- Purpose: join a very soft catheter rod to the hard sleeve that pushes it, so that the rod doesn't kink at the joint.
- Datum: the sleeve's front face, 2.5 mm across, forward positive.
- Sleeve: silicone of 70 Shore A, with a spigot 1.5 mm in diameter from 0 to +4 mm.
- Rod: solid silicone of Shore 00-30, 2 mm across, cured onto this part's front end in a later shot.
- Both run in a channel of 3 mm bore. The rod's free length starts at the channel's end, and the sleeve must then still be at least 5 mm inside. The channel's length leaves at most 12 mm for this part.
- Load: 2 N pull if the rod snags.
- Dry, room temperature; 30 a year.

A kink forms where stiffness jumps, so this part lies between its neighbours in hardness and leads from one diameter to the other. It is silicone of 30 Shore A, cast round the finished spigot. No glue or threading is needed, and the later rod shot cures onto it as well.

It starts at 2.5 mm, flush with the sleeve's face, which leaves 0.5 mm of wall round the spigot and 0.25 mm to the channel on each side. Beyond the spigot it is solid. Over the last 2 mm it tapers to the rod's 2 mm.

The length is 7 mm to the start of the rod, so the sleeve stays 7 mm inside the channel. The front ends in a dome of R 1 that reaches into the rod. The dome has 6.3 mm² of bond, where a flat end would have 3.1. On the spigot's side, 2 N over 19 mm² is 0.11 MPa.

The part in build123d (millimetres):

```python
"""Collar. Pale silicone of 30 Shore A, cast round the sleeve's spigot: it keeps the soft rod from kinking at the hard sleeve."""

from build123d import *

ROD_D = 2
DOME_R = ROD_D / 2  # the rod cures round this dome, on twice the area of its own section
COLLAR_D = 2.5
COLLAR_L = 7
TAPER_L = 2  # the collar runs out to the rod's diameter
SPIGOT_D = 1.5  # the collar is cast round it
SPIGOT_L = 4

with BuildPart() as collar:
    with BuildSketch():
        with BuildLine():
            Polyline((COLLAR_L + DOME_R, 0), (SPIGOT_L, 0), (SPIGOT_L, SPIGOT_D / 2), (0, SPIGOT_D / 2),
                     (0, COLLAR_D / 2), (COLLAR_L - TAPER_L, COLLAR_D / 2), (COLLAR_L, DOME_R))
            CenterArc((COLLAR_L, 0), DOME_R, 0, 90)
        make_face()
    revolve(axis=Axis.X)

result = collar.part
```
